Close the servo bay in the underside of a left wing, with the elevon's linkage free to move.

The datum is the elevon's hinge line where the pushrod's plane crosses it; "ahead" is square to that line, and heights are from the chord plane. The opening in the lower skin runs from 20.6 to 79.4 mm ahead, and from 51.4 mm inboard to 15.4 outboard, with corners of 5.4 radius. The skin there lies 7.4 mm down at the rear and 9.1 at the front.

The servo shaft is 53 mm ahead, 1 mm down, and its 12 mm arm hangs below it. A rod runs back to a pin 15 mm down, under the hinge. It moves 7.6 mm each way, with fittings 6 mm wide that reach about 17 mm down.

M2 screws go up into a plywood floor at height 0: one 27 mm ahead and 46 inboard, one 60 ahead and 10.5 outboard. The wing flies at 26 m/s and may touch grass. 40 a year.

The linkage hangs 8 to 10 mm below the skin, so a flat lid won't do. I make a flush cover with a narrow fairing over the arm and rod.

The cover is 58 x 66 mm, which leaves 0.4 mm all round, and its 1 mm wall follows the wing's curve. Sintered PA12 gives that curve, the fairing and the screw posts in one piece.

The fairing is part of an ellipse, 11 mm wide, and goes down to 22 mm below the chord plane. Inside it is 9 mm wide, so the 6 mm fittings have 1.5 mm at each side. The cover's rear edge cuts it off and leaves an open mouth, through which the rod passes and its fittings travel.

Two 7 mm posts reach up to the plywood floor, so tightening the screws presses on the posts and doesn't bend the thin shell. The screw heads sink into 4.6 mm bores, out of the air and the grass.

CAD program (build123d, mm):

```python
"""Servo cover left, where it lies in the aircraft.

x runs to the right from the centre line, y forward from the tip of the nose (stations run aft from it), and z up from the chord plane.
The datum on the hinge line lies at x = -1030.0, y = -890.9; "ahead" is turned 20.5 degrees from y towards the left wing tip.
The cover is built for the right wing, and mirrored at the end.
"""

import math
from collections import namedtuple
from functools import cache
from build123d import *

UP, DOWN = 1, -1
STUB = [(-60, 240, 685), (0, 210, 688), (60, 240, 685), (120, 303, 679), (170, 355, 674), (220, 386, 670), (275, 412, 667)]
SKIN_WALL = 0.8
SEAM_X, ROOT_LE, ROOT_CHORD = STUB[-1][0], STUB[-1][1], STUB[-1][2] - STUB[-1][1]
TIP_X, TIP_LE, TIP_CHORD = 1476, 947, 154
CREST, UPPER, LOWER, EDGE = 0.3, 0.072, 0.048, 0.004  # section, 12% thick, in parts of the chord
REFLEX = {UP: 0.45, DOWN: 0.05}
HINGE_INNER, HINGE_OUTER, HINGE_Z = (808, 808), (1472, 1056), 3
LINK_PLACE = 237
SERVO_Z = -1
SERVO_PLY = 4
COVER_CHORD, COVER_SPAN, COVER_POSTS = (21, 79), (-51, 15), [(27, -46), (60, 10.5)]
FAIRING_AHEAD, FAIRING_Z, FAIRING_SIZE = 36, -6, (42, 16, 5.5)
SERVO_LUG = 2


def spot(x, station, z=0):
    return Vector(x, -station, z)


Foil = namedtuple("Foil", "front chord crest up low edge")


@cache
def planform(x):
    """Station of the leading edge, and the chord, of the right panel."""
    t = (x - SEAM_X) / (TIP_X - SEAM_X)
    return ROOT_LE + t * (TIP_LE - ROOT_LE), ROOT_CHORD + t * (TIP_CHORD - ROOT_CHORD)


@cache
def foil(front, chord, wall=0, up=UPPER, low=LOWER):
    """A wing section, or the room that lies wall inside it."""
    return Foil(front + wall, chord - 2 * wall, CREST * chord - wall, up * chord - wall, low * chord - wall, EDGE * chord + SKIN_WALL - wall)


def foil_height(f, station, side):
    """Height from the chord line: an elliptic nose, a reflexed back and a round trailing edge."""
    aft, high = station - f.front, f.up if side == UP else f.low
    if aft < f.crest:
        return high * math.sqrt(max(1 - (1 - aft / f.crest) ** 2, 0))
    v = min((aft - f.crest) / (f.chord - f.edge - f.crest), 1)
    radius = f.edge + (high - f.edge) * (1 - v * v) * (1 - REFLEX[side] * v * v)
    return math.sqrt(max(radius ** 2 - max(aft - f.chord + f.edge, 0) ** 2, 0))


def panel_height(point, side, wall=0):
    return foil_height(foil(*planform(point.X), wall), -point.Y, side)


def foil_edges(plane, f, side):
    """One side of a section as edges, in the YZ plane of plane."""
    high, last, round_weights = f.up if side == UP else f.low, f.chord - f.edge, [1, math.sqrt(0.5), 1]
    at = lambda aft, z: plane.from_local_coords((0, -f.front - aft, side * z))
    fall = (1, 1, 1 - (1 + REFLEX[side]) / 6, 1 - (1 + REFLEX[side]) / 2, 0)
    return [Edge.make_bezier(at(0, 0), at(0, high), at(f.crest, high), weights=round_weights),
            Edge.make_bezier(*[at(f.crest + (last - f.crest) * k / 4, f.edge + (high - f.edge) * part) for k, part in enumerate(fall)]),
            Edge.make_bezier(at(last, f.edge), at(f.chord, f.edge), at(f.chord, 0), weights=round_weights)]


def skirted(edges, side, skirt):
    """One side of a section, closed beyond the chord plane by a skirt with draft."""
    nose, tail = edges[0] @ 0, edges[-1] @ 1
    corners = [tail, tail + Vector(0, -skirt / 10, -side * skirt), nose + Vector(0, skirt / 10, -side * skirt), nose]
    return Wire([*edges, *(Edge.make_line(a, b) for a, b in zip(corners, corners[1:]))])


@cache
def panel_half(side, wall=0, skirt=2, first=SEAM_X - 10, last=TIP_X + 10):
    """The upper or lower half of the right panel as one solid."""
    return Solid.make_loft([skirted(foil_edges(Plane((x, 0, 0)), foil(*planform(x), wall), side), side, skirt) for x in (first, (first + last) / 2, last)])


def round_bar(plane, diameter, first, last):
    return Solid.make_cylinder(diameter / 2, last - first, plane.offset(first))


def prism(face, first, last):
    return Solid.extrude(face.moved(Pos(0, 0, first)), (0, 0, last - first))


def along(first, last):
    """A plane square to a spanwise line: x points forward, y up and z along the line."""
    way = (last - first).normalized()
    return Plane(first, x_dir=Vector(0, 0, 1).cross(way), z_dir=way)


def inside(plane, origin=(0, 0, 0), x=(1, 0, 0), z=(0, 0, 1)):
    """A plane given in the coordinates of another."""
    way = lambda v: plane.from_local_coords(tuple(v)) - plane.origin
    return Plane(plane.from_local_coords(tuple(origin)), x_dir=way(x), z_dir=way(z))


HINGE = along(spot(*HINGE_INNER, HINGE_Z), spot(*HINGE_OUTER, HINGE_Z))
LINK = HINGE.offset(LINK_PLACE)
SERVO_FLOOR = inside(LINK, (0, SERVO_Z - HINGE_Z + (SERVO_LUG + SERVO_PLY) / 2, 0), z=(0, -1, 0))


def cover_outline(grow=0):
    """The servo cover in plan."""
    with BuildSketch(inside(LINK, (sum(COVER_CHORD) / 2, -HINGE_Z, sum(COVER_SPAN) / 2), z=(0, 1, 0))) as outline:
        RectangleRounded(COVER_CHORD[1] - COVER_CHORD[0] + 2 * grow, COVER_SPAN[1] - COVER_SPAN[0] + 2 * grow, 5 + grow)
    return outline.sketch.face()


COVER_SEATS = [inside(SERVO_FLOOR, (x, y, SERVO_PLY / 2 + 2)) for x, y in COVER_POSTS]


@cache
def make_servo_cover_right():
    """Lies flush in the lower skin, with a fairing over the arm whose mouth clears the rod's nuts at full throw"""
    def fairing(wall):
        with BuildPart() as blister:
            with BuildSketch(inside(LINK, (FAIRING_AHEAD, FAIRING_Z - HINGE_Z, 0))):
                Ellipse(FAIRING_SIZE[0] - wall, FAIRING_SIZE[1] - wall)
            extrude(amount=FAIRING_SIZE[2] - wall, both=True)
            fillet(blister.edges().filter_by(GeomType.ELLIPSE), 3 - wall)
        return blister.part
    with BuildPart() as outside:
        add(prism(cover_outline(), -30, -2))
        add(panel_half(DOWN), mode=Mode.INTERSECT)
        add(fairing(0))
        add(prism(cover_outline(), -30, -2), mode=Mode.INTERSECT)
    with BuildPart() as cover:
        add(outside.part)
        add([panel_half(DOWN, 1), fairing(1)], mode=Mode.SUBTRACT)
        for seat in COVER_SEATS:
            floor = panel_height(seat.origin, DOWN, 0.5) + seat.origin.Z
            add(round_bar(seat, 7, -2, floor))
            add([round_bar(seat, 4.6, 0, 12), round_bar(seat, 2.4, -3, 1)], mode=Mode.SUBTRACT)
    return cover.part


shape = make_servo_cover_right()

with BuildPart() as piece:
    add(shape)
    mirror(about=Plane.YZ, mode=Mode.REPLACE)

result = piece.part
```
